An electric grill slides on two 20 mm hardened shafts, and each shaft's front end needs a holder under the grill's floor. That makes 240 a year.

The shaft's axis runs horizontally, 48 mm below the floor's underside. It comes in from the rear, and 40 mm of its length may sit in the holder. The floor is 2 mm sheet with a 4 mm clamping plate, 15 mm wide, on top. Two M6 × 16 screws come down through both, on the axis line and 40 mm apart.

Each holder takes 135 N of weight. If someone bumps the grill's top, 782 mm above the shaft, with 50 N, about 20 N·m reaches each shaft's seat. The floor gets hot. Fat and wash water reach the part.

The shaft must not rock, so it gets a close bore of 20.03 mm, 40 mm deep, filled with retaining compound that bears 175 °C. The bump gives 6 × 20,000 / (20 × 40²) = 4 MPa at the bore's ends, little for aluminium 6061. An M6 set screw from below, halfway along the bore, holds the shaft as well.

Heat comes down from the floor. The body is 60 mm wide, but it meets the floor on a neck only 20 mm wide, a third of a full-width top's contact. The heat falls by less than that, since the floor's sheet also feeds the neck from its sides. The neck itself holds back little: 20 × 68 mm of aluminium, 21 mm high, passes about 11 W per kelvin. So the bore gets nearly as hot as the floor right above it, and that spot must stay below the compound's 175 °C. How hot it gets isn't known yet: measure it on the first grill, with all elements at full heat, until it stops climbing. If it comes near 175 °C, use a retaining compound rated for 230 °C. The neck covers the clamping plate's width and blends into the body with 10 mm radii.

The shoe is 68 mm long, with 14 mm beyond each floor screw. Their threads go 13 mm deep. It is milled from block, bored in the same job, and anodised.

CAD program (FreeCAD, mm):

```python
"""Grill shoe; its origin lies on the shaft's axis at the front face, y points to the rear, and the floor's underside is at z = 48."""

import FreeCAD as App
import Part
from FreeCAD import Vector

BACK = Vector(0, 1, 0)
UP = Vector(0, 0, 1)
DOWN = Vector(0, 0, -1)
PITCH = {3: 0.5, 4: 0.7, 5: 0.8, 6: 1, 8: 1.25, 12: 1.75}
LEAD_IN = 0.5


def at(x, y, z, out=UP):
    """A place on a face, with the direction that points out of the work."""
    return Vector(x, y, z), out


GRILL_Z = 368
GRILL_T = 2
SLIDE_Z = 320
SLIDE_D = 20
SHOE_W = 60
SHOE_L = 68
SHOE_BORE = 40
SHOE_PLATE_T = 4
SHOE_SCREWS = [at(0, y, GRILL_Z + GRILL_T + SHOE_PLATE_T - SLIDE_Z) for y in (14, SHOE_L - 14)]


def fillet_along_y(shape, x, r):
    """Round the edges parallel to y that lie at x and -x, below the neck's top."""
    edges = [
        e for e in shape.Edges
        if e.BoundBox.YLength > SHOE_L - 0.01
        and abs(abs(e.CenterOfMass.x) - x) < 0.01
        and e.CenterOfMass.z < 27.01
    ]
    return shape.makeFillet(r, edges)


def drill(shape, places, d, depth, start=-0.5):
    """Holes that run into the work from start to depth below each place."""
    for point, out in places:
        shape = shape.cut(Part.makeCylinder(d / 2, depth - start, point - out * start, out * -1))
    return shape


def tap(shape, places, size, depth, start=-0.5):
    """Blind threads, with the tap drill three pitches deeper."""
    shape = drill(shape, places, size, depth, start)
    return drill(shape, places, round(size - PITCH[size], 1), depth + 3 * PITCH[size], start)


def seat(shape, place, d, depth):
    """A bore with a lead-in chamfer."""
    point, out = place
    shape = drill(shape, [place], d, depth)
    return shape.cut(Part.makeCone(d / 2 + LEAD_IN, d / 2, LEAD_IN, point, out * -1))


SHOE_PROFILE = [(-SHOE_W / 2, -23), (SHOE_W / 2, -23), (SHOE_W / 2, 27), (10, 27), (10, GRILL_Z - SLIDE_Z), (-10, GRILL_Z - SLIDE_Z), (-10, 27), (-SHOE_W / 2, 27)]
SHOE_SEAT = SLIDE_D + 0.03
SHOE_SET_SCREW = at(0, SHOE_L - SHOE_BORE / 2, -23, DOWN)

points = [Vector(x, 0, z) for x, z in SHOE_PROFILE]
p = Part.Face(Part.makePolygon(points + points[:1])).extrude(BACK * SHOE_L)
p = fillet_along_y(p, 10, 10)
p = fillet_along_y(p, SHOE_W / 2, 6)
p = seat(p, at(0, SHOE_L, 0, BACK), SHOE_SEAT, SHOE_BORE)
p = tap(p, SHOE_SCREWS, 6, SHOE_PLATE_T + GRILL_T + 13)
p = drill(p, [SHOE_SET_SCREW], 6, 23)

result = p
Part.show(result)
```
